A toy's gear motor drives each wheel through one pair of spur gears, and this is the gear on the motor's shaft. The shaft is 3 mm in diameter, 2.5 mm over its flat, and stands 10 mm out of the motor's face. Measured from that face, the mating nylon gear covers 1.9 to 5.8 mm; it has 18 teeth of module 0.7 and 20 degrees, thinned by 0.075 mm at the pitch circle, and its axis is 11.2 mm away. Walls leave room from 1.4 to 7.6 mm. The motor turns at 60 rpm and gives 0.17 N·m when stalled, which happens when a child holds the wheel. It runs dry and indoors; 120,000 are needed a year.

A centre distance of 11.2 mm at module 0.7 makes 32 teeth in all, so this gear has 14. I mould it in acetal, which runs dry against nylon with little wear.

At stall the tooth force is 0.17 N·m over a pitch radius of 4.9 mm, or 35 N. It acts about 0.9 mm above the root, where a tooth with sharp corners would be 0.96 mm thick. On the 3.9 mm of face that the mating gear offers, that would make 6 × 35 × 0.9/(3.9 × 0.96²) = 53 MPa, below acetal's strength of some 65 MPa. At the tip, 1.58 mm above the root, a tooth that bears the load alone takes 30 N, and that would make 6 × 30 × 1.58/(3.9 × 0.96²) = 79 MPa, which is too much, and sharp corners would weaken the teeth further. So I round these corners to a radius of 0.3 mm: the weakest section is then 1.03 mm thick and 1.42 mm below the tip, and sees 6 × 30 × 1.42/(3.9 × 1.03²) = 62 MPa. Even so little margin is left, so a stall is to be tested. The rounding ends 4.3 mm from the gear's axis. The mating teeth bear only beyond 4.6 mm, and their tips pass clear of it.

The gear is 4.5 mm wide, so it overlaps its mate at both ends even if it sits slightly off. The bore has a flat like the shaft's and is 0.08 mm tighter all over. It presses on without a screw, the flat carries the torque, and the near walls keep it from walking off. A lead-in at one end starts it on the shaft. The teeth are thinned a little, so that the pair keeps 0.15 mm of backlash and doesn't bind.

CAD program (build123d, mm):

```python
"""Pinion. z = 0 is its end toward the motor, 1.7 mm out from the motor's face."""

import math
from build123d import *

MODULE = 0.7
PINION_TEETH = 14
BACKLASH = 0.15
ROOT_R = 0.3  # rounds the corners at the roots of the teeth
PINION_W = 4.5
PRESS = 0.08
SHAFT_D = 3
SHAFT_FLAT = 2.5


def block(x0, x1, y0, y1, z0, z1):
    return Solid.make_box(abs(x1 - x0), abs(y1 - y0), abs(z1 - z0), Plane((min(x0, x1), min(y0, y1), min(z0, z1))))


def gear_outline(teeth):
    """Involute teeth of 20 degrees, radial below the base circle; one points along +x."""
    pitch = MODULE * teeth / 2
    base, root, tip = pitch * math.cos(math.radians(20)), pitch - 1.25 * MODULE, pitch + MODULE
    involute = lambda r: math.tan(t := math.acos(min(base / r, 1))) - t
    half = lambda r: (math.pi * MODULE - BACKLASH) / (4 * pitch) + involute(pitch) - involute(r)
    at = lambda r, k, side: (r * math.cos(t := 2 * math.pi * k / teeth + side * half(r)), r * math.sin(t))
    with BuildSketch() as outline:
        with BuildLine():
            for k in range(teeth):
                ThreePointArc(at(base, k, -1), at(pitch, k, -1), at(tip, k, -1))
                Line(at(tip, k, -1), at(tip, k, 1))
                ThreePointArc(at(tip, k, 1), at(pitch, k, 1), at(base, k, 1))
                Polyline(at(base, k, 1), at(root, k, 1), at(root, k + 1, -1), at(base, k + 1, -1))
        make_face()
        fillet(outline.vertices().filter_by(lambda v: math.hypot(v.X, v.Y) < root + 0.1), ROOT_R)
    return outline.sketch


def d_bore(d, flat, z0, z1):
    """A bore with its flat toward +y, and a lead-in at z0."""
    bore = Solid.make_cylinder(d / 2, z1 - z0, Plane((0, 0, z0))) - block(-d, d, flat - d / 2, d, z0 - 1, z1 + 1)
    return bore + Solid.make_cone(d / 2 + 0.3, flat - d / 2 - 0.1, d - flat + 0.4, Plane((0, 0, z0)))


with BuildPart() as pinion:
    extrude(gear_outline(PINION_TEETH), amount=PINION_W)
    add(d_bore(SHAFT_D - PRESS, SHAFT_FLAT - PRESS, 0, PINION_W), mode=Mode.SUBTRACT)

result = pinion.part
```
